One of the two handles of a compound-action bone rongeur, 3,000 a year, turns on a 4.48 mm journal in the other handle's 2.3 mm slot, whose floor lies 5.2 mm from the axis between round cheeks of 5 mm radius. With that axis as datum, x toward the grip and the tool open, its nose turns on a 3.98 mm journal at (−20.5, 3.8) in a jaw's 2.3 mm slot between cheeks of 3.8 mm radius; both slots are centred 1.1 mm from the middle plane toward the screw heads, the joint faces are 7.5 mm apart, and the nose must not touch its neighbour across y = 0. A wet glove squeezes with 200 N about 80 mm behind the pivot, putting up to 890 N on the nose and 1,090 N on the pivot, while a 5.5 mm wide leaf spring is held inside the grip by an M2.5 × 5 screw at (70, 34), and everything is steam sterilised at 134 °C.

The slots leave room for tongues only 2.28 mm thick, yet the main one must carry the pivot's 1,090 N into the lever and bends with it. I therefore flare it into the lever with webs of 5 mm radius that stay inside the slot, and round its root to 0.3 mm. Around the cheeks the seats leave a seam of 0.25 mm here and 0.15 mm at the nose. The inner face stops 0.1 mm short of the centre line, so the noses never touch.

The lever sweeps outward at 29°, which would waste most of a plate blank, so it is drop forged in 420 stainless with 4° of draft, then milled, hardened to about 45 HRC, and ground on its bores and tongues. The inside of the grip is a hollow bow with a 5 mm flat for the spring screw; the bow keeps the leaf from turning about its single screw. The hole is tapped right through. Nine grooves, 0.6 mm deep and 6 mm apart, give the glove its hold.

The part in FreeCAD (millimetres):

```python
"""Tongue handle. From the same forging as the fork handle; it is fitted the other way up."""

import math
import FreeCAD as App
import Part
from FreeCAD import Vector

LINK_X = -20.5
LINK_Y = 3.8
THICK, GRIP_W = 7.5, 9.5  # across the joints, across the grips
KNUCKLE_R, LINK_R, SEAM, END_GAP = 5, LINK_Y, 0.15, 0.4
CORNER_R = 0.8  # an end mill's radius where a knuckle meets its lever
CUSP_R, NOSE_GAP = 0.2, 0.1  # the handle noses stay apart: the jaw tails are the open stop, so the springs take up the play
SLOT_W = 2.3
PLAY = 0.02  # of a tongue, ground to suit its slot, and of a journal in its bores
TAPPED = 3.7  # the tapped cheek is the thicker one
WEB_R, WEB_L = 5, 9  # inside the slot, the tongue at each main pivot flares into its lever by a web at each side
ROOT_R, PIVOT_SEAM = 0.3, 0.25  # the root of that tongue is round, and lies in the seam beside the cheeks
PIVOT, LINK = dict(head=6.5, bore=4.5, peened=3.5), dict(head=5.5, bore=4, peened=3)  # heads and bores
DRAFT = 4  # on the outer sides, from the parting
FORGED = THICK / 2 + 1  # half height at the joints, with stock for facing
END_X = 96
FACED_TO = 22
HANDLE_ROWS = [
    (-27, -1.5, 9.1, FORGED, 1.6, 0.8), (-20, -1.5, 9.1, FORGED, 1.6, 0.8), (-14, -1.5, 8.9, FORGED, 1.6, 0.8),
    (-7, -1.5, 8.3, FORGED, 1.6, 0.8), (0, -1.5, 8.7, FORGED, 2, 0.8), (7, 2, 11, 4.4, 2.4, 0.8),
    (14, 6, 14.3, 3.9, 2.4, 0.8), (FACED_TO, 10.5, 18.5, 3.7, 2.4, 0.8), (35, 17.7, 25.5, 3.8, 2.5, 0.8),
    (48, 24.9, 32.4, 4.1, 2.6, 0.8), (59, 30.2, 36.8, 4.4, 2.6, 0.8), (70, 32.6, 39, 4.7, 2.6, 0.8),
    (80, 33.3, 39.6, GRIP_W / 2, 2.6, 0.8), (87, 33.2, 38.9, GRIP_W / 2, 2.5, 0.75), (91.5, 32.8, 37.8, 4.4, 2.3, 0.7),
    (94, 32.5, 36.8, 3.5, 1.9, 0.65), (95.5, 32.3, 35.6, 2, 1.3, 0.6), (END_X, 32.3, 34.6, 0.7, 0.6, 0.6)]
SCALLOP_R, SCALLOP_A = 20, 40
NECK_SCALLOP = (-5.5, 5.6)
WINDOW_X = -13.2
SPREAD, STRAIGHT, BOW_R, SEAT_A, SEAT_L, TAIL_R, TAIL_A = 29, 59.5, 42, 7, 5, 80, 19
GROOVES, GROOVE_PITCH, GROOVE_R, GROOVE_DEPTH = range(-6, 3), 6, 1.5, 0.6  # counted from the spring screw
GROOVE_WRAP = 10  # radius on which a groove runs round the crown
SPRING_THREAD = 2.5


def polar(length, angle):
    return Vector(length * math.cos(math.radians(angle)), length * math.sin(math.radians(angle)), 0)


PIVOT_AT, HANDLE_LINK = Vector(0, 0, 0), Vector(LINK_X, LINK_Y, 0)
BOW_CENTRE = polar(STRAIGHT, SPREAD) + polar(BOW_R, SPREAD - 90)
SEAT_START = BOW_CENTRE + polar(BOW_R, SEAT_A + 90)
SEAT_END = SEAT_START + polar(SEAT_L, SEAT_A)
SEAT = (SEAT_START + SEAT_END) * 0.5
FACE, TONGUE = THICK / 2, SLOT_W - PLAY
SLOT_Z = TAPPED + SLOT_W / 2 - FACE  # slots and tongues lie this far toward the screw heads


def even(rows, count=48):
    """Rows at even steps, on smooth curves through the given ones."""
    steps = [math.dist(a[:4], b[:4]) for a, b in zip(rows, rows[1:])]
    rates = [[(v - u) / step for u, v in zip(a, b)] for a, b, step in zip(rows, rows[1:], steps)]
    slopes = [rates[0], *([2 * p * q / (p + q) if p * q > 0 else 0 for p, q in zip(a, b)] for a, b in zip(rates, rates[1:])), rates[-1]]
    marks = [sum(steps[:i]) for i in range(len(rows))]
    for i in range(count):
        s = marks[-1] * i / (count - 1)
        k = min(sum(mark <= s for mark in marks), len(steps)) - 1
        t = (s - marks[k]) / steps[k]
        yield [a + t * t * (3 - 2 * t) * (b - a) + steps[k] * t * (1 - t) * ((1 - t) * p - t * q)
               for a, b, p, q in zip(rows[k], rows[k + 1], slopes[k], slopes[k + 1])]


def bezier(poles):
    curve = Part.BezierCurve()
    curve.setPoles(poles)
    return curve.toShape()


def prism(curves, bottom, height):
    """Upright prism on a closed outline."""
    face = Part.Face(Part.Wire([curve.toShape() for curve in curves]))
    return face.translated(Vector(0, 0, bottom)).extrude(Vector(0, 0, height))


def forged_form(rows, scallop_at):
    """A lever as forged: crowned and drafted from its middle plane, with a scallop on both outer edges."""
    sections = []
    for x, inner, outer, high, crown, full in even(rows):
        lean = high * math.tan(math.radians(DRAFT))
        side, corner, top = Vector(x, outer, 0), Vector(x, outer - lean, high), Vector(x, outer - crown, high)
        curve = [side, side + (corner - side) * full, top + (corner - top) * full, top]
        under = [Vector(p.x, p.y, -p.z) for p in reversed(curve)]
        inside = Part.makePolygon([
            top,
            Vector(x, inner + 1.5 * lean, high),
            Vector(x, inner, 0),
            Vector(x, inner + 1.5 * lean, -high),
            under[0],
        ])
        sections.append(Part.Wire([bezier(curve), *inside.Edges, bezier(under)]))
    form = Part.makeLoft(sections, True, False, False, 8)
    for side in (1, -1):
        scallop = (
            Part.makeCylinder(SCALLOP_R, 2 * THICK, Vector(0, -THICK, side * SCALLOP_R), Vector(0, 1, 0))
            .rotated(Vector(0, 0, 0), Vector(1, 0, 0), -side * SCALLOP_A)
            .translated(Vector(*scallop_at, side * FACE))
        )
        form = form.cut(scallop)
    return form


def corners(body, centre, radius):
    """Upright edges that lie on a knuckle or seat, from the inside of the tool outward."""
    upright = [e for e in body.Edges if abs(e.tangentAt(e.FirstParameter).z) > 0.9999]
    found = [
        e for e in upright
        if abs(math.hypot(e.CenterOfMass.x - centre.x, e.CenterOfMass.y - centre.y) - radius) < 0.001
    ]
    return sorted(found, key=lambda e: e.CenterOfMass.y)


def handle_outline():
    """Milled faces of a handle, with a round knuckle at its link and a flared tongue at the handle pivot."""
    end, far = LINK_X + END_GAP / 2, 12
    link_radius = LINK_R - NOSE_GAP
    bow_start = polar(STRAIGHT, SPREAD)
    tail_centre = SEAT_END + polar(TAIL_R, SEAT_A - 90)
    tail_end = tail_centre + polar(TAIL_R, SEAT_A + 90 - TAIL_A)
    back = BOW_CENTRE + polar(BOW_R + far, SPREAD + 90)
    end_top = Vector(end, far, 0)
    link_start = Vector(end, LINK_Y + math.sqrt(link_radius**2 - (end - LINK_X) ** 2), 0)
    link_end = Vector(LINK_X, NOSE_GAP, 0)
    knuckle_start = Vector(-math.sqrt(KNUCKLE_R**2 - NOSE_GAP**2), NOSE_GAP, 0)
    knuckle_end = polar(KNUCKLE_R, SPREAD)
    tail_top = tail_end + Vector(0, far, 0)
    outline = prism([
        Part.LineSegment(end_top, link_start),
        Part.Arc(link_start, Vector(LINK_X - link_radius, LINK_Y, 0), link_end),
        Part.LineSegment(link_end, knuckle_start),
        Part.Arc(knuckle_start, Vector(0, -KNUCKLE_R, 0), knuckle_end),
        Part.LineSegment(knuckle_end, bow_start),
        Part.Arc(bow_start, BOW_CENTRE + polar(BOW_R, (SPREAD + SEAT_A) / 2 + 90), SEAT_START),
        Part.LineSegment(SEAT_START, SEAT_END),
        Part.Arc(SEAT_END, tail_centre + polar(TAIL_R, SEAT_A + 90 - TAIL_A / 2), tail_end),
        Part.LineSegment(tail_end, tail_top),
        Part.LineSegment(tail_top, back),
        Part.LineSegment(back, end_top),
    ], -GRIP_W, 2 * GRIP_W)
    outline = outline.makeFillet(WEB_R, corners(outline, PIVOT_AT, KNUCKLE_R))
    return outline.makeFillet(CORNER_R, corners(outline, HANDLE_LINK, link_radius)[-1:])


def both_sides(room):
    """The room on both sides of a tongue."""
    other = room.mirror(Vector(0, 0, 0), Vector(0, 0, 1))
    return room.fuse(other).translated(Vector(0, 0, SLOT_Z))


def link_seats():
    """What is cut away on both sides of the link's tongue."""
    end = LINK_X + END_GAP / 2
    radius, reach = LINK_R + SEAM, KNUCKLE_R + 1.2
    drop = LINK_Y - NOSE_GAP
    start = Vector(end, LINK_Y + math.sqrt(reach**2 - (end - LINK_X) ** 2), 0)
    seat_start = Vector(end, LINK_Y + math.sqrt(radius**2 - (end - LINK_X) ** 2), 0)
    seat_end = Vector(LINK_X + math.sqrt(radius**2 - drop**2), NOSE_GAP, 0)
    outside = Vector(LINK_X + math.sqrt(reach**2 - drop**2), NOSE_GAP, 0)
    room = prism([
        Part.LineSegment(start, seat_start),
        Part.Arc(seat_start, Vector(LINK_X + radius, LINK_Y, 0), seat_end),
        Part.LineSegment(seat_end, outside),
        Part.Arc(outside, Vector(LINK_X - reach, LINK_Y, 0), start),
    ], TONGUE / 2, THICK)
    room = room.makeFillet(CORNER_R, corners(room, HANDLE_LINK, radius)[-1:])
    room = room.makeFillet(CUSP_R, corners(room, HANDLE_LINK, radius)[:1])
    return both_sides(room)


def pivot_seats():
    """What is cut away on both sides of a main pivot's tongue and its webs, leaving a round root."""
    inner = PIVOT_SEAM - NOSE_GAP
    radius, reach = KNUCKLE_R + PIVOT_SEAM, -WINDOW_X
    start = Vector(-math.sqrt(reach**2 - NOSE_GAP**2), NOSE_GAP, 0)
    step_start, step_end = Vector(-WEB_L - 1, NOSE_GAP, 0), Vector(-WEB_L, inner, 0)
    seat_start = Vector(-math.sqrt(radius**2 - inner**2), inner, 0)
    seat_end = polar(radius, SPREAD)
    side_end = polar(reach, SPREAD)
    room = prism([
        Part.LineSegment(start, step_start),
        Part.LineSegment(step_start, step_end),
        Part.LineSegment(step_end, seat_start),
        Part.Arc(seat_start, Vector(0, radius, 0), seat_end),
        Part.LineSegment(seat_end, side_end),
        Part.Arc(side_end, Vector(0, -reach, 0), start),
    ], TONGUE / 2, THICK)
    room = room.makeFillet(CORNER_R, corners(room, PIVOT_AT, radius))
    floor = min(room.Faces, key=lambda f: f.CenterOfMass.z)
    room = room.makeFillet(ROOT_R, floor.Edges)
    return both_sides(room)


def lever():
    """The forging milled to its outline and faced at the joints. At the link only a tongue is left in the middle."""
    blank = (
        forged_form(HANDLE_ROWS, NECK_SCALLOP)
        .fuse(Part.makeCylinder(KNUCKLE_R + 1.5, THICK + 0.5, Vector(0, 0, -(THICK + 0.5) / 2)))
        .common(handle_outline())
    )
    for side in (1, -1):
        corner = Vector(FACED_TO - END_X, -END_X / 2, side * THICK - THICK / 2)
        blank = blank.cut(Part.makeBox(END_X, END_X, THICK, corner))
    return blank.cut(link_seats())


def groove_places():
    """Where the grooves lie, evenly spaced along the back of a handle, with y pointing out through it."""
    curve = Part.BSplineCurve()
    curve.interpolate([Vector(x, outer, 0) for x, _, outer, *_ in HANDLE_ROWS])
    back = curve.toShape()
    at_screw = back.Length / 2
    for _ in range(30):  # closes in on the axis of the spring screw
        at_screw -= (back.valueAt(back.getParameterByLength(at_screw)) - SEAT).dot(polar(1, SEAT_A))
    spots = [back.getParameterByLength(at_screw + k * GROOVE_PITCH) for k in GROOVES]
    return [App.Placement(back.valueAt(u), App.Rotation(Vector(1, 0, 0), back.tangentAt(u))) for u in spots]


def handle():
    """A handle with its grooves, the bore in its nose and the tapped hole for the spring."""
    part = lever()
    groove = Part.makeTorus(
        GROOVE_WRAP, GROOVE_R, Vector(0, GROOVE_R - GROOVE_DEPTH - GROOVE_WRAP, 0), Vector(1, 0, 0)
    )
    for place in groove_places():
        groove.Placement = place
        part = part.cut(groove)
    part = part.cut(Part.makeCylinder(LINK["bore"] / 2, 2 * THICK, Vector(LINK_X, LINK_Y, -THICK)))
    return part.cut(Part.makeCylinder(SPRING_THREAD / 2, THICK, SEAT, polar(1, SEAT_A + 90)))


result = (
    handle()
    .cut(pivot_seats())
    .cut(Part.makeCylinder(PIVOT["bore"] / 2, 2 * THICK, Vector(0, 0, -THICK)))
    .removeSplitter()
)
Part.show(result)
```
